A coupling turns at 3,000 rpm inside a housing, under a window of 44 × 30 mm. The window needs a lid that keeps fingers and dirt out, yet lets a fitter see the coupling without opening it. Around the window the housing has a recess of 54.6 × 50.6 mm, 1 mm deep, with 3.3 mm corner radii. Four M3 threads, 7 mm deep, lie on 44 × 39 mm about the same centre. The coupling stays 13 mm below the recess, and the lid carries nothing but a hand's pressure. It comes off whenever the coupling is adjusted. The air is dry and indoors, and 1,000 lids are needed a year.

Seeing through it rules out metal, and the shape is flat, so I laser cut it from 2 mm tinted acrylic sheet. That needs no tool, and the cut edge needs no further work.

The lid is 54 × 50 mm with 3 mm corners, which leaves 0.3 mm all round in the recess. The recess is meant to place it, so that the screws only hold it down. At 2 mm thick it stands 1 mm proud, which gives a fingertip an edge to lift.

The four holes are 4 mm, which leaves 0.5 mm round each screw. That is 0.2 mm more than the lid can shift in its recess, so the recess stops it before a screw does. The usual 3.4 mm hole would leave 0.2 mm, which is 0.1 mm less than that shift, and the screws could press on the holes' edges, where acrylic cracks first. The 5.7 mm head of an M3 button screw still covers a 4 mm hole. At least 3 mm of sheet remains between each hole and the lid's edge. The lid overlaps the window by 5 mm at its ends and 10 mm at its sides, so a hand's pressure goes into the housing's rim.

The model, in build123d:

```python
"""Lid."""

from build123d import *

LID_HOLE_D = 4  # for M3, wide enough that the recess places the lid and not the screws
LID, LID_T, LID_SCREWS = (54, 50, 3), 2, (44, 39)


def row(pitch, count, middle=0):
    return [middle + pitch * (i - (count - 1) / 2) for i in range(count)]


LID_HOLES = [(x, y) for y in row(LID_SCREWS[1], 2) for x in row(LID_SCREWS[0], 2)]

with BuildPart() as lid:
    with BuildSketch():
        RectangleRounded(*LID)
        with Locations(*LID_HOLES):
            Circle(LID_HOLE_D / 2, mode=Mode.SUBTRACT)
    extrude(amount=LID_T)

result = lid.part
```
